- What it does: lower half of a drone's right rear arm. It takes the arm's whole load into the hinge on which the arm folds down and forward, along the hull's side.
- Datum: the hinge point in the joint plane; x along the arm, y toward the nose, z up.
- Hinge axis: in the joint plane, 67.5° from x toward y. The hinge's 15 mm collar meets the arm 4.5 mm inboard of the datum.
- Hinge shaft: head 8.9 mm across, 5.5 mm deep, two flats 6.6 mm apart, turned 3.4° from the joint plane; 3.6 mm wire bore. A 1.5 x 4 mm dowel enters its upper flat by 1 mm, 3.1 mm from the arm's inboard end face.
- Upper half: meets it outward of a seam that crosses the arm at 45°, from x = 14 at the nose-side rim through 20 in the middle to 26 at the tail-side rim, and up to a 24 mm motor pod centred at x = 127.
- Removable root cover: inboard of that, one 1.7 mm screw at (7, -2.4).
- Worst load: 15 N up at the foot, 1.8 N m about the hinge axis.
- Outdoors, -10 to 40 °C; 300,000 a year.

The hinge moment decides this part. If the shaft were clamped between shell and cover, one 1.7 mm screw would carry the landing. I close the eye in this shell instead, so the cover only covers.

The 1.8 N m passes through the shaft's flats at a peak of roughly 60 MPa. The foot also stands 49 mm along the hinge axis from the eye, so 15 N x 49 mm = 0.74 N m tilts the head in its seat. The eye's upper half starts 1.2 mm in from the end face, behind the cover's end wall, so the tilt bears on flats 6 mm wide and only 4.3 mm long. That adds 6 x 740 / (6 x 4.3²) = 40 MPa at one corner, roughly 100 MPa in all. Moist glass-filled nylon has a strength of about 110 MPa at room temperature, but only some 95 MPa at 40 °C, so on a hot day a hard landing crushes that corner and the arm works loose. As drawn, the eye misses this load. Its upper half must run out to the end face, with the cover's end wall cut away round it. On the full 5.5 mm the peaks are 6 x 1800 / (5.5 x 6²) = 55 MPa and 6 x 740 / (6 x 5.5²) = 24 MPa, 79 MPa in all, which the nylon takes at 40 °C too. The shaft is pressed in, and the dowel, pressed in from above, stops it pulling out.

Past the eye, the box is open on top until the upper half begins. Two cheeks standing 4.6 mm above the joint carry the bending there. They run on to x = 31, 5 mm past the cover's slanting seam where that lies farthest out, at 26.

It is moulded in PA6-GF30 with 1.1 mm walls, parted through the hinge axis, with a slide for the eye. From x = 27 the rims carry ridges 0.35 mm high that melt in an ultrasonic weld. Pairs of ribs at 34, 60 and 98 mm stand up inside the upper half and line it up.

CAD program (FreeCAD, mm):

```python
"""Rear arm shell right."""

import math
import FreeCAD as App
import Part
from FreeCAD import Vector

SIDES = (-1, 1)  # left, right
UP = Vector(0, 0, 1)
AFT = Vector(1, 0, 0)
WALL = 1.1
PRESS = 0.03
LEAD_IN = 0.4
DIRECTOR_WIDTH, DIRECTOR_HEIGHT = 0.45, 0.35  # the ridge that melts in an ultrasonic weld, drawn as moulded
PILOT_D = 1.4
BOSS_D = 3.8
HEAD_ROOM_D = 3.8
SPLIT_Z = 41.5
REAR_MOTOR = Vector(123, 126.5, 32)
MOTOR_CANT, REAR_MOTOR_LEAN = 6, 2
REAR_HINGE, REAR_SWEEP, REAR_FOLD, REAR_ROOT = Vector(35, 35.5, SPLIT_Z), 23, 172, 4.5
REAR_ROOT_D = 15
POD_D = 24.2
POD_HEIGHT = 11.5
REAR_BEAM = [(-1, 7, 9), (4, 12.4, 14), (104, 10.8, 10.2), (113, 11.8, 9.8), (120, 16, 8.4)]
REAR_BEAM_LEAN = 11.3
ARM_RIBS = (34, 60, 98)
ROOT_COVER_X = 20
ROOT_SCREW = (7, -2.4)
ROOT_BOSS_Z = 3.3
ROOT_CHEEK_Y, ROOT_CHEEK_TOP, ROOT_LAP_X = 3.1, 4.6, 31
BLISTER_X = 106
CAM_D = 8.9
CAM_FLATS = 6.6
CAM_HEAD = 5.5
ROOT_PIN, ROOT_PIN_Z, ROOT_PIN_DEPTH = (1.5, 4), -3.1, 1  # a dowel, captive under the root cover, locks a rear shaft in its arm

XY = App.Placement()
XZ = App.Placement(Vector(), App.Rotation(Vector(1, 0, 0), 90))
YZ = App.Placement(Vector(), App.Rotation(Vector(1, 1, 1), 120))


def polar(radius, angle):
    return radius * math.cos(math.radians(angle)), radius * math.sin(math.radians(angle))


def unit(v):
    return Vector(v).normalize()


def facing(origin, axis, toward):
    """A plane square to the axis, with its x as near to toward as can be."""
    axis = unit(axis)
    x_dir = unit(toward - axis * toward.dot(axis))
    return App.Placement(origin, App.Rotation(x_dir, axis.cross(x_dir), axis, "ZXY"))


def within(outer, plane):
    """The plane in the coordinates of another."""
    return outer.inverse() * plane


def moved_by(x, y, z):
    return App.Placement(Vector(x, y, z), App.Rotation())


def spun(angle):
    return App.Placement(Vector(), App.Rotation(UP, angle))


def normal(plane):
    return plane.Rotation.multVec(UP)


FRONT_AXIS = Vector(0, *polar(1, 90 - MOTOR_CANT))
REAR_AXIS = Vector(*polar(1, 90 + REAR_SWEEP), 0)
REAR_POD = facing(REAR_MOTOR, App.Rotation(Vector(0, 1, 0), -REAR_MOTOR_LEAN).multVec(FRONT_AXIS), REAR_MOTOR - REAR_HINGE)
REAR_RUN = REAR_POD.multVec(Vector(0, 0, -POD_HEIGHT / 2)) - REAR_HINGE
REAR_ARM = facing(REAR_HINGE, REAR_RUN.cross(REAR_AXIS), REAR_RUN)
REAR_PIVOT = facing(REAR_HINGE - REAR_AXIS * REAR_ROOT, REAR_AXIS * -1, Vector(-1, 0, 0))
REAR_CAM = REAR_PIVOT * spun(REAR_FOLD / 2)
REAR_ROOT_PIN = facing(REAR_CAM.multVec(Vector(ROOT_PIN_DEPTH - CAM_FLATS / 2, 0, ROOT_PIN_Z)), normal(REAR_ARM), AFT)


def oblong(x0, x1, y0, y1, radius=0):
    return [(x0, y0, radius), (x1, y0, radius), (x1, y1, radius), (x0, y1, radius)]


def flipped(corners, side):
    return [(x, side * y, r) for x, y, r in corners]


def bends(corners):
    """Each corner with its radius, and the directions into it and out of it."""
    points = [Vector(x, y, 0) for x, y, _ in corners]
    for k, point in enumerate(points):
        yield point, corners[k][2], unit(point - points[k - 1]), unit(points[(k + 1) % len(points)] - point)


def inset(corners, depth):
    """The outline moved inward."""
    hand = math.copysign(1, sum(a[0] * b[1] - a[1] * b[0] for a, b in zip(corners, [*corners[1:], corners[0]])))
    moved = []
    for point, radius, into, out in bends(corners):
        place = point + Vector(0, 0, hand).cross(into + out) * (depth / (1 + into.dot(out)))
        convex = math.copysign(1, hand * into.cross(out).z)
        moved.append((place.x, place.y, radius and max(radius - convex * depth, 0.3)))
    return moved


def outline(corners, z=0, plane=XY):
    """A closed wire through corners (x, y, radius)."""
    runs = []
    for point, radius, into, out in bends(corners):
        if radius:
            half = into.getAngle(out) / 2
            reach, sag = radius * math.tan(half), radius * (1 / math.cos(half) - 1)
            runs.append([point - into * reach, point + unit(out - into) * sag, point + out * reach])
        else:
            runs.append([point])
    runs = [[plane.multVec(Vector(p.x, p.y, z)) for p in run] for run in runs]
    edges = []
    for run, following in zip(runs, [*runs[1:], runs[0]]):
        if len(run) == 3:
            edges.append(Part.Arc(*run).toShape())
        edges.append(Part.LineSegment(run[-1], following[0]).toShape())
    return Part.Wire(edges)


def slab(corners, z0, z1, draft=1.0, plane=XY):
    """An outline drawn from z0 to z1, narrowing by the draft."""
    if not draft:
        return Part.Face(outline(corners, z0, plane)).extrude(normal(plane) * (z1 - z0))
    far = inset(corners, abs(z1 - z0) * math.tan(math.radians(draft)))
    return Part.makeLoft([outline(corners, z0, plane), outline(far, z1, plane)], True, True)


def turned(profile, plane=XY, start=0):
    """A profile (radius, z) revolved about the plane's normal."""
    points = [plane.multVec(Vector(*polar(r, start), z)) for r, z in profile]
    return Part.Face(Part.makePolygon([*points, points[0]])).revolve(plane.Base, normal(plane), 360)


def peg(at, diameter, z0, z1, draft=1.0, plane=XY, start=0):
    """A round boss or core pin with this diameter at z0, narrowing toward z1; a negative draft widens it."""
    far = diameter / 2 - abs(z1 - z0) * math.tan(math.radians(draft))
    return turned([(0, z0), (diameter / 2, z0), (far, z1), (0, z1)], plane * moved_by(*at, 0), start)


def energy_director(a, b):
    """A ridge along a rim that is welded."""
    half = DIRECTOR_WIDTH / 2
    section = [(-0.2, -half, 0), (0, -half, 0), (DIRECTOR_HEIGHT, 0, 0), (0, half, 0), (-0.2, half, 0)]
    return slab(section, 0, (b - a).Length, 0, facing(a, b - a, UP))


def beyond(plane, side=1, reach=400):
    """All that lies on one side of a plane."""
    return slab(oblong(-reach, reach, -reach, reach), 0, side * reach, 0, plane)


def beam(rows, lean, side, wall):
    """The upper or lower half of an arm's beam; it runs 1 mm past the parting."""
    slope, wires = math.tan(math.radians(lean)), []
    for x, width, height in rows:
        foot, top = width / 2 - wall + slope, height / 2 - wall
        crown, radius = foot - (top + 1) * slope, min(3.2, width / 4) - wall
        corners = [(-foot, -side, 0), (foot, -side, 0), (crown, side * top, radius), (-crown, side * top, radius)]
        wires.append(outline(corners, x, YZ))
    return Part.makeLoft(wires, True, True)


def locating_ribs(rows, lean, weld_from):
    """Ribs of a lower shell that stand up inside the upper one, and the ridges of the weld."""
    (x0, w0, _), (x1, w1, _) = rows[1:3]

    def half_width(x):
        return (w0 + (w1 - w0) * (x - x0) / (x1 - x0)) / 2

    skin = beam(rows, lean, -1, WALL / 2)
    ribs = [energy_director(*(Vector(x, s * (half_width(x) - WALL / 2), 0) for x in (weld_from, x1))) for s in SIDES]
    for x in ARM_RIBS:
        inside = half_width(x) - WALL
        foot = moved_by(x, 0, -0.2)
        for s in SIDES:
            ribs.append(slab(flipped(oblong(-0.5, 0.5, inside - 1.4, 9), s), 0, -9, -0.6, foot).common(skin))
            ribs.append(slab(flipped(oblong(-0.5, 0.5, inside - 1.4, inside - 0.3), s), 0, 1.4, 0.6, foot))
    return ribs


def cam_socket(plane, play=-PRESS):
    """The keyed seat of a hinge shaft's head, with its flats across x."""
    r, flat = (CAM_D + play) / 2, (CAM_FLATS + play) / 2
    head = turned([(0, 1), (r + LEAD_IN, 1), (r + LEAD_IN, 0), (r, -LEAD_IN), (r, -CAM_HEAD - 0.1), (0, -CAM_HEAD - 0.1)], plane)
    return head.common(slab(oblong(-flat, flat, -6, 6), 2, -8, 0, plane))


def rear_arm_body(side, wall=0.0):
    """In the arm's own plane, which holds the beam and the hinge's axis."""
    pivot, r = within(REAR_ARM, REAR_PIVOT), REAR_ROOT_D / 2 - wall
    section = [(0, 1, 0), (r, 1, 0), (r, wall - 11.4, 5.5 - wall), (0, wall - 11.4, 0)]
    # the seam of the knuckle lies in the half that is cut away
    knuckle = Part.Face(outline(section, 0, pivot * spun(side * 90) * XZ)).revolve(pivot.Base, normal(pivot), 360)
    body = knuckle.fuse(beam(REAR_BEAM, REAR_BEAM_LEAN, side, wall)).removeSplitter()
    body = body.cut(beyond(pivot * moved_by(0, 0, -wall)))
    return body.cut(beyond(moved_by(0, 0, -side * wall / 2), -side))


def rear_root(shell):
    """A closed eye for the hinge shaft, and two cheeks that carry the beam's moment under the cover's seam."""
    pivot = within(REAR_ARM, REAR_PIVOT)
    across, below, above = facing(pivot.Base, UP, normal(pivot)), rear_arm_body(-1, WALL / 2), rear_arm_body(1, WALL + 0.08)
    shell = shell.fuse([
        slab(oblong(-CAM_HEAD, -0.8, -9, 9), 0, -9, -0.6, across).common(below),
        slab(oblong(-CAM_HEAD, -WALL - 0.1, -9, 9), 0, 9, 0.6, across).common(above),
    ]).removeSplitter()
    for s, start in zip(SIDES, (6, 12)):
        foot = [(start - 7, 5.4, 0), (start, ROOT_CHEEK_Y, 0), (ROOT_LAP_X, ROOT_CHEEK_Y, 0), (ROOT_LAP_X + 12, 5.2, 0), (ROOT_LAP_X + 12, 8, 0), (start - 7, 8, 0)]
        shell = shell.fuse(slab(flipped(foot, s), 0, -9, -0.6).common(below)).removeSplitter()
        shell = shell.fuse(slab(flipped(oblong(start, ROOT_LAP_X, ROOT_CHEEK_Y, 8), s), 0, ROOT_CHEEK_TOP, 0.6).common(above)).removeSplitter()
    # the seams of the boss lie inside the eye
    shell = shell.fuse([
        peg(ROOT_SCREW, BOSS_D + 0.4, 0, -9, -0.6, start=225).common(below),
        peg(ROOT_SCREW, BOSS_D + 0.4, 0, ROOT_BOSS_Z, 0.6, start=225).common(above),
    ]).removeSplitter()
    shell = shell.cut(peg(ROOT_SCREW, HEAD_ROOM_D + 1.7, ROOT_BOSS_Z, 9, -1))
    shell = shell.cut(peg(ROOT_SCREW, PILOT_D, ROOT_BOSS_Z, ROOT_BOSS_Z - 6.6, 0.7))
    shell = shell.cut(cam_socket(within(REAR_ARM, REAR_CAM)))
    shell = shell.cut(peg((0, 0), ROOT_PIN[0] - PRESS / 2, 0, 6, 0, within(REAR_ARM, REAR_ROOT_PIN)))
    return shell.removeSplitter()


def make_rear_arm_shell_right():
    shell = rear_arm_body(-1)
    shell = shell.fuse(slab(oblong(BLISTER_X - 3, BLISTER_X + 3, -1.2, 1.2, 1.1), -7.4, -4.4, -25)).removeSplitter()
    shell = shell.cut(rear_arm_body(-1, WALL))
    shell = shell.cut(peg((0, 0), POD_D + 0.02, 1, -POD_HEIGHT - 3, -0.9, within(REAR_ARM, REAR_POD)))
    shell = shell.fuse(locating_ribs(REAR_BEAM, REAR_BEAM_LEAN, ROOT_COVER_X + 7)).removeSplitter()
    return rear_root(shell)


result = make_rear_arm_shell_right()
Part.show(result)
```
